A drone's pod frame carries three small servos lying on their sides, each working a vertical control link. This part holds one servo. Heights are from the frame's upper face, depths from the plane under the servo's ears.

- Servo: case 22.8 x 12.2 mm, reaching 15.9 mm back from the ears; ears 32.3 mm wide with holes 27.8 mm apart. Its centre line lies 6.5 mm up. Its lead, 1.7 mm thick, leaves one end of the case 13.7 mm behind the ears' plane.
- Frame: 3 mm thick, with two 2.4 mm holes for tapping screws from below, 28 mm apart and 8.2 mm behind the ears' plane, centred on the servo.
- Link: 17.8 mm in front of that plane, pulling or pushing 16 N, and 50 N at stall.
- Ribs of a deck hang 14.7 mm above the frame.
- The servo must be replaceable. Vibration at 75 Hz.
- 600 a year.

The servo's case has to pass through whatever holds its ears, so the mount is a small portal: two legs 4.9 mm wide and a 1.2 mm bridge, round an opening of 23.2 x 12.8 mm. It stands 14 mm high, 0.7 mm below the deck's ribs. The lead can't pass the 0.2 mm gap beside the case, so a servo is changed with the mount off the frame: it slides in from below, its ears in front of the legs and its lead behind them.

The worst load is a stalled servo pushing its link down with 50 N. The reaction lifts the mount's front and tips it about its rear edge, 29 mm from the link, while the base screws hold only 3 mm from that edge. On average each then pulls 50 x 29 / 3 / 2 = 240 N. Over 6.5 mm of a 2.2 mm thread this is about 5 MPa of shear, which nylon bears.

The ears' screws enter from the front and stop short of the base screws' holes. Sintered PA12 takes tapping screws directly and needs no tool for the opening, so no inserts or nuts are fitted.

The part in CadQuery (millimetres):

```python
"""Servo mount, drawn where it sits in the drone's rotor head: the frame's upper face is at z = 38, the plane under the servo's ears at y = 9.8, and +y is to the rear."""

import cadquery as cq

PILOT = 1.7
GAP = 0.2  # round a sintered piece

FRAME_Z, FRAME_T = 35, 3
FRAME_TOP = FRAME_Z + FRAME_T
BALL_NECK = 3
LINK_L = 18
STILL_Z = 26.5
SERVO_BALL = (20, -8)
HORN_L = 8
SERVO_CASE = (22.8, 12.2, 22.7)
SERVO_AXIS = 6.1
SERVO_HOLES = 27.8
HORN_FACE = 14.8  # above the underside of the servo's ears
SERVO_AT = (SERVO_BALL[0] + HORN_L, SERVO_BALL[1] + BALL_NECK + HORN_FACE, STILL_Z + LINK_L)
SERVO_MID = SERVO_AXIS - SERVO_CASE[0] / 2
MOUNT_SCREWS, MOUNT_BACK = [(SERVO_AT[0] + SERVO_MID + side * 14, 18) for side in (-1, 1)], 21

x, y, z = SERVO_AT
x, top = x + SERVO_MID, z + SERVO_CASE[1] / 2 + GAP

opening = cq.Workplane("XY", origin=(x, y, FRAME_TOP)).box(
    SERVO_CASE[0] + 2 * GAP, MOUNT_BACK - y, top - FRAME_TOP, centered=(True, False, False)
)
servo_holes = (
    cq.Workplane("XZ", origin=(x, y, z))
    .pushPoints([(side * SERVO_HOLES / 2, 0) for side in (-1, 1)])
    .circle(PILOT / 2)
    .extrude(-6.1)
)
screw_holes = (
    cq.Workplane("XY", origin=(0, 0, FRAME_TOP))
    .pushPoints(MOUNT_SCREWS)
    .circle(PILOT / 2)
    .extrude(7.5)
)

mount = (
    cq.Workplane("XY", origin=(x, y, FRAME_TOP))
    .box(33, MOUNT_BACK - y, top + 1.2 - FRAME_TOP, centered=(True, False, False))
    .cut(opening)
    .cut(servo_holes)
    .cut(screw_holes)
)

result = mount
```
